A chain drive steers the front wheel of a floor scrubber. An eccentric shoe presses on one run of the chain to take up wear. This part carries the shoe.

- Above: the underside of an 8 mm steel plate in a welded frame (datum).
- Below: the shoe, 12 mm thick with an 11 mm hole. Its top face lies 82 mm under the datum. It is turned about this hole to adjust it, then clamped by an M10 x 30 screw with a 3 mm washer.
- The chain's top passes 82.5 mm under the datum, and its back runs 12.5 mm from the hole's axis.
- Load: 700 N sideways at the middle of the shoe, with a worn chain at peak steering torque.
- Spray water and chain grease; 300 a year.

This is a short cantilever with a clamping face at its end. I take 25 mm round bar in S235, faced to 82 mm, welded to the plate and coated with the frame while the thread and end face are masked.

The load acts 88 mm below the weld: 700 x 88 / 1,534 = 40 MPa, and the tip moves about 0.04 mm, so the chain's setting holds. A radius of 12.5 mm also ends at the chain's back.

The lower end has a blind M10 hole with 21 mm of thread. The screw passes 15 mm of washer and shoe and enters by 15 mm, one and a half diameters. The flat end around the hole is the face that the shoe is clamped against, at any angle.

The part in CadQuery (millimetres):

```python
"""Shoe post. Origin: the middle of its lower end, 82 mm under the plate's underside (the datum); z points up to the plate."""

import cadquery as cq

RAIL = (50, 40, 3, 5)
RAIL_Z = 345
RAIL_TOP = RAIL_Z + RAIL[1] / 2
DISC_Z = 274
SHOE_T = 12
SHOE_Z = DISC_Z - 3
SHOE_POST_D = 25
PITCH = {3: 0.5, 4: 0.7, 5: 0.8, 6: 1, 8: 1.25, 10: 1.5}


def tapped_end(d=10, depth=26):
    """A blind tapped hole with its drill point."""
    core = d - PITCH[d]
    return (
        cq.Workplane("XZ")
        .polyline([(0, -1), (d / 2, -1), (d / 2, depth - 5), (core / 2, depth - 5), (core / 2, depth), (0, depth + 0.3 * core)])
        .close()
        .revolve(360, (0, 0), (0, 1))
    )


SHOE_POST_LENGTH = RAIL_TOP - SHOE_Z - SHOE_T

result = (
    cq.Workplane("XY")
    .circle(SHOE_POST_D / 2)
    .extrude(SHOE_POST_LENGTH)
    .cut(tapped_end())
)
```
